Magnets being glued into a motor's rotor pull at each other, so a locating part must space them and give them a level stop. The rotor is a steel can with a 45.4 mm bore; its rear end has a counterbore 47.4 mm across and 1.3 mm deep. Fourteen magnets, 30 mm long and 7.5 mm wide, slide in from the front and must start 1.3 mm from the rear end, evenly spaced, with inner faces on a 41.6 mm circle and backs on 45.2. Fingers of the front bell come down between them to 27.5 mm from the rear end. The fixed core inside is 41 mm across. Balancing putty 0.4 mm thick has to find a place between the magnets without standing proud of them. The part runs hot, at up to 21,400 rpm; the yearly need is 5,000.

It must not short-circuit the magnets' flux, and has fourteen equal pockets, so it is moulded in plastic. PBT-GF30 is stiff and stands the heat.

A ring 47.3 mm across and 1.3 mm high fills the counterbore and forms the stop. Its 42.2 mm bore clears the core by 0.6 mm.

Fourteen bars rise 25.5 mm from it and end 0.7 mm short of the bell's fingers. They leave pockets 7.7 mm wide at the root, 0.1 mm a side round each magnet. Half a degree of draft frees them from the mould, and 0.4 mm lead-ins at the tips guide the magnets in.

The bars' inner faces start at radius 21.3 mm, 0.5 mm behind the magnets' faces, so 0.4 mm of putty stays below them. Two flats, 0.6 mm deep in the ring's rim, take the gates, and a 0.5 mm stub left there doesn't touch the can.

CAD program (FreeCAD, mm):

```python
"""Magnet cage. A ring under the magnets, with a bar between each two that guides them in and keeps them straight"""

import math
import FreeCAD as App
import Part
from FreeCAD import Vector

BODY_D = 50
STATOR_D = 41
AIR_GAP = 0.3
POLES = 14  # north and south in turn
MAGNET_W, MAGNET_T = 7.5, 1.8  # the rest of the rotor's depth is the can's wall, which carries their flux without saturating
MAGNET_BOND = 0.1  # toughened epoxy, kept to this line by its glass beads and cured at 60 C, the middle of its working range
POCKET_W = MAGNET_W + 0.2
CAN_BORE = STATOR_D + 2 * (AIR_GAP + MAGNET_T + MAGNET_BOND)
CAGE_D, CAGE_BORE, CAGE_H = 47.3, 42.2, 1.3  # the ring that the magnets stand on
GATE_FLAT = 0.6  # depth of two flats on the ring's rim, which keep gate vestiges of up to 0.5 off the can
BAR_R0, BAR_R1, BAR_L, BAR_DRAFT = 21.3, CAN_BORE / 2 - MAGNET_BOND, 25.5, 0.5  # the cage's bars, between the magnets
POCKET_LEAD_IN = 0.4  # on the tips of bars and fingers

Z = Vector(0, 0, 1)

# the magnets' pocket, along x, widening upwards by the bars' draft and lead-in
side = []
for h, lead_in in ((0, 0), (BAR_L - POCKET_LEAD_IN, 0), (BAR_L, POCKET_LEAD_IN)):
    draft = h * math.tan(math.radians(BAR_DRAFT))
    side.append((POCKET_W / 2 + draft + lead_in, CAGE_H + h))
points = [Vector(0, -y, z) for y, z in side] + [Vector(0, y, z) for y, z in reversed(side)]
pocket = Part.Face(Part.makePolygon(points + points[:1])).extrude(Vector(BODY_D / 2, 0, 0))

# a bar is what two neighbouring pockets leave between them
draft = BAR_L * math.tan(math.radians(BAR_DRAFT))
bar_w = POCKET_W / 2
points = [
    Vector(BAR_R0, -bar_w / 2, CAGE_H),
    Vector(BAR_R1, -bar_w / 2, CAGE_H),
    Vector(BAR_R1 - draft, -bar_w / 2, CAGE_H + BAR_L),
    Vector(BAR_R0 + draft, -bar_w / 2, CAGE_H + BAR_L),
]
bar = Part.Face(Part.makePolygon(points + points[:1])).extrude(Vector(0, bar_w, 0))
for angle in (-180 / POLES, 180 / POLES):
    bar = bar.cut(pocket.rotated(Vector(), Z, angle))

cage = Part.makeCylinder(CAGE_D / 2, CAGE_H).cut(Part.makeCylinder(CAGE_BORE / 2, CAGE_H))
flats_w = CAGE_D - 2 * GATE_FLAT
cage = cage.common(Part.makeBox(flats_w, BODY_D, CAGE_H, Vector(-flats_w / 2, -BODY_D / 2, 0)))
cage = cage.multiFuse([bar.rotated(Vector(), Z, (i + 0.5) * 360 / POLES) for i in range(POLES)])

result = cage.removeSplitter()
Part.show(result)
```
